- End plate of a robot leg's hip bracket. It carries the gearmotor that swings the leg, and one end of both gear shafts.
- Datum: the swing axis on the plate's inner face; x runs toward the body.
- At x = 0: bearing 25 x 42 x 9 mm, entering from inside.
- At x = 36: pinion bearing 12 x 24 x 6, and outside it the gearhead: pilot 26 mm, 2 mm long, four M3 threads on a 32 mm circle.
- From x = 56 to 100: the bracket's frame, 24 mm wide, with M5 threads at 61 and 77 and a 4 mm dowel at 69.
- Gears, inside: the one at x = 0 is 59.4 mm across and turns 1 mm from the plate; the pinion's teeth, 15.8 mm across, reach 1.5 mm into it.
- Gear guards: one M3 screw each side, at x = 17, y = ±24.5.
- Loads: 1.9 kN tooth force between the shafts at peak, and up to 1.9 kN from the foot on the large bearing.
- Six a year; dust and grease.

Three things must line up here: two shafts 36 mm apart and a gearhead. One milled 7075-T6 plate, 10 mm thick, holds them all.

The gearhead's pilot bore, 2.5 mm deep, and the pinion bearing's seat are bored from the outside in one setting, so gearhead and pinion share an axis. A 1.5 mm lip stops that bearing. The large bearing presses in from the inside, 9 mm deep, against a 1 mm lip. Only 3 mm of metal is left between the two bearing seats, and 2 mm between the large seat and the pilot bore, which is a reason for the strong alloy.

The plate is 49 mm wide round the bearings, leaving 3.5 mm outside the large seat, and narrows to 36 mm at the frame. The frame sits in a groove 2.5 mm deep and 24.05 mm wide, so the groove's sides carry the twist and the M5 screws only clamp. The heads of the gearhead's and the frame's screws are sunk.

The model, in CadQuery:

```python
"""Motor plate."""

from math import radians, tan
import cadquery as cq

LEAD_IN = 0.5
TIGHT = 0.02
BEARINGS = {"6901": (12, 24, 6), "6905": (25, 42, 9)}  # bore, outside, width
PITCH = {3: 0.5}
CLEARANCE = {3: 3.4, 5: 5.5}
CAP_BORE = {3: 6, 5: 9.5}
CORNER = 6.5  # inside corners that a 12 mm cutter leaves
GEARHEAD_PCD, GEARHEAD_PILOT = 32, 26  # four M3 in the face, and the pilot
BRACKET_L = 100
FRAME_W = 24
PLATE_T = 10
PLATE_W = 36
HEAD_R, HEAD_TAPER, HEAD_HOLE = 24.5, (40, 64), 35  # the motor plate widens round its bearings
GROOVE, GROOVE_W = 2.5, FRAME_W + 0.05  # the frame is let into both plates, which carries the swing torque
TONGUE_X = 56  # where it enters the motor plate, clear of the gearhead's screws
MOTOR_SCREWS = (61, 77)
MOTOR_DOWEL = 69
SPUR_M = 0.8
SPUR_PINION = 17
SPUR_WHEEL = 73
SPUR_CENTRES = SPUR_M * (SPUR_PINION + SPUR_WHEEL) / 2
PINION_LIP = 1.5
PINION_ROOM = 19
GUARD_SCREW_X = 17
POINT = tan(radians(20)) / 2  # height of a 140 degree drill point over its diameter
PLATE_GRIP, GEARHEAD_GRIP = 4.8, 6.8  # from the screw heads to the inner face, and to the gearhead
PILOT_SEAT, PILOT_LEAD_IN = PLATE_T - PINION_LIP - BEARINGS["6901"][2], 0.3  # the gearhead's pilot and the pinion's bearing are bored in one setting


def turned(workplane, outline):
    """A cutter revolved about the workplane's own y, from points (radius, y)."""
    return workplane.polyline(outline).close().revolve(360, (0, 0), (0, 1))


# Outline
half = [(-HEAD_R, HEAD_R), (HEAD_TAPER[0], HEAD_R), (HEAD_TAPER[1], PLATE_W / 2), (BRACKET_L, PLATE_W / 2)]
plate = (
    cq.Workplane("XY")
    .polyline(half + [(x, -y) for x, y in half[::-1]])
    .close()
    .extrude(PLATE_T)
    .edges("|Z and <X")
    .fillet(HEAD_R - 1)
    .edges("|Z")
    .edges(cq.selectors.BoxSelector((HEAD_TAPER[0] - 1, -HEAD_R - 1, 0), (HEAD_TAPER[1] + 1, HEAD_R + 1, PLATE_T)))
    .fillet(HEAD_R)
)

# Groove for the frame
groove_start = TONGUE_X - CORNER
groove = (
    cq.Workplane("XY", origin=((groove_start + BRACKET_L) / 2, 0, 0))
    .rect(BRACKET_L - groove_start, GROOVE_W)
    .extrude(GROOVE)
    .edges("|Z and <X")
    .fillet(CORNER)
)
plate = plate.cut(groove)

# N7 seat for the outer ring of the head's bearing, and the hole through its lip
seat_r, seat_depth = (BEARINGS["6905"][1] - TIGHT) / 2, BEARINGS["6905"][2]
head_bore = turned(cq.Workplane("XZ"), [
    (0, 0),
    (seat_r + LEAD_IN, 0),
    (seat_r, LEAD_IN),
    (seat_r, seat_depth),
    (HEAD_HOLE / 2, seat_depth),
    (HEAD_HOLE / 2, PLATE_T),
    (0, PLATE_T),
])

# Gearhead's pilot, pinion's bearing and room for the pinion
pilot_r, pinion_r = GEARHEAD_PILOT / 2, (BEARINGS["6901"][1] - TIGHT) / 2
pilot_floor = PLATE_T - PILOT_SEAT
pinion_bore = turned(cq.Workplane("XZ", origin=(SPUR_CENTRES, 0, 0)), [
    (0, 0),
    (PINION_ROOM / 2, 0),
    (PINION_ROOM / 2, PINION_LIP),
    (pinion_r, PINION_LIP),
    (pinion_r, pilot_floor - LEAD_IN),
    (pinion_r + LEAD_IN, pilot_floor),
    (pilot_r, pilot_floor),
    (pilot_r, PLATE_T - PILOT_LEAD_IN),
    (pilot_r + PILOT_LEAD_IN, PLATE_T),
    (0, PLATE_T),
])

# Reamed dowel hole in the floor of the groove
dowel_d, dowel_depth = 4, 5
dowel_drill, dowel_deep = dowel_d - 0.2, dowel_depth + 0.6
dowel_hole = turned(cq.Workplane("XZ", origin=(MOTOR_DOWEL, 0, GROOVE)), [
    (0, 0),
    (dowel_d / 2 + LEAD_IN, 0),
    (dowel_d / 2, LEAD_IN),
    (dowel_d / 2, dowel_depth),
    (dowel_drill / 2, dowel_depth),
    (dowel_drill / 2, dowel_deep),
    (0, dowel_deep + POINT * dowel_drill),
])

# Tapped M3 holes for the guard, one in each edge
guard_d, guard_depth = 3, 6.5
guard_drill, guard_deep = guard_d - PITCH[3], guard_depth + 2 * PITCH[3]
guard_hole = turned(cq.Workplane("XY", origin=(GUARD_SCREW_X, HEAD_R, PLATE_T / 2)), [
    (0, 0),
    (guard_d / 2, 0),
    (guard_d / 2, -guard_depth),
    (guard_drill / 2, -guard_depth),
    (guard_drill / 2, -guard_deep),
    (0, -guard_deep - POINT * guard_drill),
])

plate = (
    plate.cut(head_bore)
    .cut(pinion_bore)
    .cut(dowel_hole)
    .cut(guard_hole)
    .cut(guard_hole.mirror("XZ"))
)

# Screws into the frame from above, and into the gearhead from below
result = (
    plate.faces(">Z")
    .workplane(origin=(0, 0, 0))
    .pushPoints([(x, 0) for x in MOTOR_SCREWS])
    .cboreHole(CLEARANCE[5], CAP_BORE[5], PLATE_T - PLATE_GRIP)
    .faces("<Z")
    .workplane(origin=(SPUR_CENTRES, 0, 0))
    .polarArray(GEARHEAD_PCD / 2, 45, 360, 4)
    .cboreHole(CLEARANCE[3], CAP_BORE[3], PLATE_T - GEARHEAD_GRIP)
)
```
